This post holds up a lane guide in the middle of a roller bed. Take the top of the supporting beam as zero; the beam is 60 mm wide and the post is welded to it.

The post must come up between two 50 mm rollers at 76.2 mm pitch, with axes at 240 mm, and it must never touch them. Above them sits an aluminium channel, open below, 116 mm wide inside, with its lower edge at 275 mm. A rub bar lies along each outer side of the channel. One M5 screw a side comes in horizontally at 305 mm, reaching 12 mm past the channel's inner face.

A jammed bucket can push the guide with 130 N at that height, across the lane or along it. We build 960 a year.

Only 26.2 mm is free between the rollers. A 10 mm plate standing across the lanes leaves 8.1 mm on each side.

I cut a T from S235 plate by laser. The stem is 30 mm wide. The head is 116 mm wide and 20 mm high, so it fills the channel and the screws clamp the walls against its ends. Each end has a blind M5 hole, 16 mm deep, for the screw's 12 mm.

The weak direction is along the lane. There 130 N x 305 mm on 500 mm³ gives 79 MPa, and the top moves 2.3 mm if one post takes it all. That still clears the rollers. Across the lane the stress is 26 MPa.

One flat piece needs no weld of its own between stem and head. The tapped ends are masked when the frame is powder-coated.

CAD program (CadQuery, mm):

```python
"""Guide post."""

import cadquery as cq

SIDES = (-1, 1)
THREAD_PITCH = {3: 0.5, 4: 0.7, 5: 0.8, 6: 1, 8: 1.25, 10: 1.5, 16: 2}
DECK_Z = 455  # top of the supporting beam; sizes that end in _Z are heights above the floor
POD_W = 120
POD_Z = 730
POD_TOP_Z = 790
POD_T = 2
TEE_T = 10
TEE_W = 30
TEE_HEAD = 20
POD_BAR_Z = (POD_Z + POD_TOP_Z) / 2


def blind_hole(d, point, way, depth):
    """Tapped hole that ends in the drill's point."""
    core = d - THREAD_PITCH[d]
    return (
        cq.Workplane(cq.Plane(origin=point, xDir=way, normal=(0, 0, 1)))
        .polyline([(0, 0), (depth + 0.3 * core, 0), (depth, core / 2), (depth, d / 2), (0, d / 2)])
        .close()
        .revolve(360, (0, 0, 0), (1, 0, 0))
    )


half = POD_W / 2 - POD_T
bar_z = POD_BAR_Z

z = bar_z - DECK_Z
side = [(TEE_W / 2, 0), (TEE_W / 2, z - TEE_HEAD / 2), (half, z - TEE_HEAD / 2), (half, z + TEE_HEAD / 2)]
post = (
    cq.Workplane("YZ")
    .polyline(side + [(-y, h) for y, h in side[::-1]])
    .close()
    .extrude(TEE_T / 2, both=True)
)
for s in SIDES:
    post = post.cut(blind_hole(5, (0, s * half, z), (0, -s, 0), 16))

result = post
```
